- Holds the stator and the front rotor bearing of a small robot joint, and joins the torque sensor to the arm's casting.
- Datum: the sensor rim's rear face, 77 mm across, with a 62 mm recess 4 mm deep. Strain gauges use the deepest 1.5 mm.
- Casting behind: a web 8 mm thick with a 64 mm bore, starting 3.5 mm behind the datum. Eight M3 screws of class 12.9 (every 45° from 22.5°) and three M2.5 screws (90°, 225°, 315°) pass the rim on a 71 mm circle.
- Front bearing: 17 × 26 × 5 mm, starting at the datum, with a 1 mm spring washer before it.
- Stator: 50 mm across, 21 mm long, from 5.5 mm behind the datum. Air gap to the rotor 0.5 mm.
- End plate: at 30.5 mm, with a 50.03 mm pilot 3 mm long and five M3 studs (0°, 45°, 135°, 225°, 315°) on a 57 mm circle.
- The gauges' lead must reach the rear at 90°.
- Through the rim: 50 N·m twist, 100 N·m bending.
- 3,000 a year.

With an air gap of 0.5 mm, stator and bearing must share one axis. Stator bore, bearing seat and both pilots are therefore turned in one chucking, from 6061-T6, which also carries the motor's heat to the casting.

The stator bore is 50.04 mm, leaving 0.02 mm all round for adhesive, and runs on to centre the end plate. The wall around it is 6.7 mm thick, enough for the M3 threads and for a 3.2 mm channel drilled lengthwise for the gauges' lead.

In front, a 61.99 mm pilot enters the sensor by 2.5 mm and stays clear of the gauges. The 77 mm flange is 3.5 mm thick and is clamped between sensor and web, so the joint's load passes through its two clamped faces. Bending of 100 N·m pulls on the worst M3 screw with 4 × 100 / (8 × 0.071) = 0.7 kN, well below a preload near 3.8 kN, so the joint stays shut.

The model, in CadQuery:

```python
"""Motor housing 17. z runs to the rear along the rotor's axis, and angles run from x toward y. The brief's datum lies at z = 50.5, the housing's front end at z = 48."""

import math
import cadquery as cq

PLAY = 0.04  # on the diameter of pilots and bonded seats
SEAT_PLAY = 0.12  # of the wide pilots that slide into a casting
PILOT_PLAY = 0.01  # mean, of fine-turned pilots H6/js5; their screws draw them home
LEAD_IN = 0.4
PITCH = {3: 0.5}
TAP_DRILL = {3: 2.5}
CLEAR = {2.5: 2.9, 3: 3.4}
END_PILOT_L = 3
POST_ANGLES = (45, 135, 225, 315)
STACK_ANGLES = (90, 225, 315)
SENSOR_LEAD_ANGLE = 90

# J4 to J6
screw, small_screw = 3, 2.5
body_d, mount_circle, web_t, pilot_l = 77, 71, 8, 2.5
bay_d = 61
sensor_z, sensor_t = 42, 6
flange_t, motor_d, stator_d, stator_l, lead_hole = 6, 64, 50, 21, 3.2
bearing_d = 26

motor_z = sensor_z + sensor_t
web_z = motor_z + flange_t
stator_z = web_z + 2
end_z = stator_z + stator_l + END_PILOT_L + 1
front_bearing_z = motor_z + 2.5
post_circle = (stator_d + motor_d) / 2


def polar(radius, angle, z=0):
    return (radius * math.cos(math.radians(angle)), radius * math.sin(math.radians(angle)), z)


def stepped(start, steps, side):
    """(radius, z) along turned steps (diameter, end), outside (1) or inside (-1), with a lead-in on every proud corner."""
    points = []
    for k, (d, end) in enumerate(steps):
        for z, toward, neighbour in ((start, 1, k - 1), (end, -1, k + 1)):
            rise = side * (d - steps[neighbour][0]) / 2 if 0 <= neighbour < len(steps) else 1
            if rise > 1.5 * LEAD_IN and end - start > 0.9:
                points += [(d / 2 - side * LEAD_IN, z), (d / 2, z + toward * LEAD_IN)][::toward]
            else:
                points.append((d / 2, z))
        start = end
    return points


outer = [
    (bay_d + 1 - PILOT_PLAY, motor_z + pilot_l),
    (body_d, web_z),
    (motor_d - SEAT_PLAY, web_z + web_t),
    (motor_d - 0.6, end_z),
]
inner = [
    (bearing_d - 5, front_bearing_z - 1),
    (bearing_d, stator_z - 1),
    (stator_d - 3, stator_z),
    (stator_d + PLAY, end_z),
]
housing = (
    cq.Workplane("XZ")
    .polyline(stepped(motor_z, outer, 1) + stepped(motor_z, inner, -1)[::-1])
    .close()
    .revolve(360, (0, 0, 0), (0, 1, 0))
)

# Clearance holes through the flange, and the hole for the sensor's lead
front = cq.Workplane("XY", origin=(0, 0, motor_z))
housing = (
    housing
    .cut(
        front.polarArray(mount_circle / 2, 22.5, 360, 8)
        .circle(CLEAR[screw] / 2)
        .extrude(flange_t)
    )
    .cut(
        front.pushPoints([polar(mount_circle / 2, angle) for angle in STACK_ANGLES])
        .circle(CLEAR[small_screw] / 2)
        .extrude(flange_t)
    )
    .cut(
        front.pushPoints([polar(post_circle / 2, SENSOR_LEAD_ANGLE)])
        .circle(lead_hole / 2)
        .extrude(end_z - motor_z)
    )
)

# Tapped holes in the rear end
thread = 6
depth = thread + 2 * PITCH[3]
mouth, r = 3 / 2, TAP_DRILL[3] / 2
tapped = (
    cq.Workplane("XZ")
    .polyline([(0, 1), (mouth, 1), (mouth, -thread), (r, -thread), (r, -depth), (0, -depth - 0.6 * r)])
    .close()
    .revolve(360, (0, 0, 0), (0, 1, 0))
)
for angle in (0, *POST_ANGLES):
    housing = housing.cut(tapped.translate(polar(post_circle / 2, angle, end_z)))

result = housing
```
